A gripper tilts on a shaft hung under this part. Take the shaft's axis as zero, x toward the ram, y along the shaft.

Two bearing housings, with bases 116 x 54 mm, sit at y ±200 and bear upward at 49.2 mm above the axis. They take M14 screws from above at x ±42. An encoder head hangs at y 100 on two M4 screws at x ±13. Above, a 20 mm upright web, 320 mm wide, starts at x 50, with ribs at y ±140 reaching back to x -30.

The gripper's cheeks turn just outside y ±250. A carried sheet can come as close as x -83. The shaft loads each bearing with up to 3.5 kN. Thirty a year.

Everything hangs from one flat face, so a single S235 plate does the job: 150 x 470 x 20 mm, laser cut and welded under web and ribs.

In y it ends at ±235, which covers the bearing bases and leaves 15 mm to the turning cheeks. Toward the sheet it stops at x -65, just past the bases at -58 and 18 mm short of the sheet. The other edge is at x 85, giving the web a weld on both sides.

The bearings pull 50 mm away from the web: 7.0 kN x 50 = 350 N·m. Counting only the 320 mm under the web, that is about 16 MPa before the ribs help.

The 15.5 mm bearing holes and 4.5 mm encoder holes are drilled after welding, so the welds can't shift them. The shaft lines the bearings up: the M14 screws have 1.5 mm of play and are tightened with the shaft in place, and the bearing inserts swivel to take up a slight bend in the plate.

The model, in build123d:

```python
"""Fork plate. z = 0 is its underside, 49.2 above the shaft's axis; x and y are zero on the axis, midway between the bearings."""

from build123d import *

def four(x, y):
    return [(-x, -y), (x, -y), (x, y), (-x, y)]


CLEAR = {3: 3.4, 4: 4.5, 5: 5.5, 6: 6.6, 8: 9, 10: 11, 12: 13.5, 14: 15.5, 16: 17.5, 20: 22}
CORNER = 5
PLATE = 20
PILLOW_BOLTS = 84
PILLOW_V = 200
FORK_PLATE = (150, 470)
FORK_REACH = 65
ENCODER_V = 100
ENCODER_HOLES = [(-13, 0), (13, 0)]
PILLOW_HOLES = four(PILLOW_BOLTS / 2, PILLOW_V)

with BuildPart() as part:
    with BuildSketch():
        with Locations((FORK_PLATE[0] / 2 - FORK_REACH, 0)):
            RectangleRounded(*FORK_PLATE, CORNER)
    extrude(amount=PLATE)
    with Locations(*PILLOW_HOLES):
        Hole(CLEAR[14] / 2)
    with Locations((0, ENCODER_V)), Locations(*ENCODER_HOLES):
        Hole(CLEAR[4] / 2)

result = part.part
```
